Two fans draw warm air out of a service robot's body through vents in its back. They need a mount between the frame's rear posts.

- Datum: the posts' rear faces, midway between the posts and level with the middle of the vents.
- The posts are 20 mm wide, centred at ±110 mm. Their slots take M5 nuts, and cross holes in the posts, 30 mm above and below the datum, take the screws' tips and so set the height.
- The vents are centred at ±46 mm, and the fans must sit behind them, on the rear side of the datum.
- Fans: 80 × 80 × 25 mm, 80 g each, with holes for M4 on a 71.5 mm square and an air opening of 76 mm.
- A computer fills the space in front, so every screw must be driven from the rear.
- 150 a year.

The fans weigh 160 g together, so stiffness is no issue and a flat plate does. It is 2 mm DC01, laser-cut and zinc-plated, with no bends.

It spans both posts, 240 mm, and is 88 mm high, 4 mm beyond the fans at top and bottom. Two 76 mm holes match the fans' openings, so the plate does not narrow the air's way; 16 mm of sheet is left between them.

No hand or spanner reaches the front, so the eight fan holes are 5.4 mm, reamed for M4 clinch nuts. The nuts sit on the front face between the posts, and the fan screws go in from the rear. Four 5.5 mm holes at ±110 and ±30 mm take the M5 screws into the posts' slots.

The part in FreeCAD (millimetres):

```python
"""Fan plate, drawn lying flat from the datum: in the robot, y points up and z to the rear."""

import FreeCAD as App
import Part
from FreeCAD import Vector

SIDES = (1, -1)  # the robot's right is +x
CORNERS = [(1, -1), (-1, -1), (1, 1), (-1, 1)]
CLEARANCE = {2.5: 2.9, 3: 3.4, 4: 4.5, 5: 5.5, 6: 6.6, 8: 9}
CLINCH_HOLE = {3: 4.2, 4: 5.4}


def grid(x, y, z):
    return [Vector(i * x, j * y, z) for i, j in CORNERS]


def within(frames, places):
    return [frame + place for frame in frames for place in places]


POST_X = 110
POST_W = 20
POST_SIDE = POST_X + POST_W / 2
FAN_SIZE = (80, 80, 25)
FAN_X = 46
# 80 mm fan: holes on a 71.5 square
FANS = [Vector(s * FAN_X, 0, 2) for s in SIDES]
FAN_SEATS = grid(35.75, 35.75, FAN_SIZE[2])
FAN_PLATE_SEATS = grid(POST_X, 30, 2)


def bore(part, places, d, depth):
    """Round holes from each place down its axis."""
    for place in places:
        part = part.cut(Part.makeCylinder(d / 2, depth, place, Vector(0, 0, -1)))
    return part


def clear(part, places, size, depth):
    return bore(part, places, CLEARANCE[size], depth)


def clinch_holes(part, places, size, depth):
    return bore(part, places, CLINCH_HOLE[size], depth)


def slab(width, height, corner, z0, z1):
    """A rounded rectangle, from z0 to z1."""
    box = Part.makeBox(width, height, z1 - z0, Vector(-width / 2, -height / 2, z0))
    upright = [e for e in box.Edges if abs(e.Vertexes[0].Z - e.Vertexes[-1].Z) > 1e-6]
    return box.makeFillet(corner, upright)


plate = slab(2 * POST_SIDE, FAN_SIZE[1] + 8, 6, 0, 2)
plate = bore(plate, FANS, FAN_SIZE[0] - 4, 2)
plate = clinch_holes(plate, within(FANS, FAN_SEATS), 4, FAN_SIZE[2] + 2)
plate = clear(plate, FAN_PLATE_SEATS, 5, 2)

result = plate
Part.show(result)
```
